Background: a torch clamp is drawn shut by a hand knob running on this stud, which tips aside to open the clamp. The stud stands on a round pivot bar; all heights are above that bar's axis.

1. Pivot bar: 12 mm across, tapped M4 right through, with a 6.2 mm flat seat at 5 mm. The hole is opened to 4.2 mm down to 3.5 mm.
2. Knob: M6 × 1, with 12 mm of thread from its underside. It tightens anywhere between 17.6 and 23.5 mm, depending on the torch, and must rise more than 1 mm from there before the stud can tip, still on full thread.
3. The stud swings into a slot 6.6 mm wide.
4. Pull: up to 1.75 kN.
5. It must be replaceable when worn or hit by spatter. 400 a year.

The pivot bar allows only an M4 thread, so the foot is the weak point: 1750 N on 8.78 mm² is 200 MPa. Tempered 42CrMo4 yields at 800 MPa and leaves room for the sideways knocks a swinging bolt gets.

Above the foot the body is 6 mm, and the step between them is a shoulder that stands on the bar's seat. The foot is 10 mm long and ends 1 mm inside the bar's far side. Its first 1.5 mm has no thread, which matches the opened hole and lets the shoulder sit down.

The body rises to 40 mm and is threaded from 15 mm up. At the highest setting the knob's thread ends at 35.5 mm, so it can rise more than the 1 mm needed on full thread. At the lowest it starts at 17.6 mm, still above the thread's end. A screwdriver slot in the top drives the stud in and out. The foot goes in with medium-strength thread locker, or undoing the knob could turn the stud out of the bar; a screwdriver still frees it.

The model, in OpenSCAD:

```openscad
// Swing stud, foot down. Z = 0 is the shoulder, 5 mm above the pivot bar's axis.

$fn = 96;
eps = 0.01;

BAR_D = 12;
DRIVE_W = 1;  // screwdriver slot
DRIVE_DEPTH = 1.5;
THREAD_CHAMFER = 0.6;
STUD_THREAD = 6;
STUD_TOP = 40;  // above the pivot bar's axis
STUD_SEAT = 5;  // the shoulder, above that axis
FOOT_THREAD = 4;
FOOT_L = 10;

module stud() {
    top = STUD_TOP - STUD_SEAT;
    difference() {
        rotate_extrude()
            polygon([
                [0, -FOOT_L],
                [FOOT_THREAD / 2 - THREAD_CHAMFER, -FOOT_L],
                [FOOT_THREAD / 2, -FOOT_L + THREAD_CHAMFER],
                [FOOT_THREAD / 2, 0],
                [STUD_THREAD / 2, 0],
                [STUD_THREAD / 2, top - THREAD_CHAMFER],
                [STUD_THREAD / 2 - THREAD_CHAMFER, top],
                [0, top]
            ]);
        translate([-BAR_D / 2, -DRIVE_W / 2, top - DRIVE_DEPTH])
            cube([BAR_D, DRIVE_W, DRIVE_DEPTH + eps]);
    }
}

stud();
```
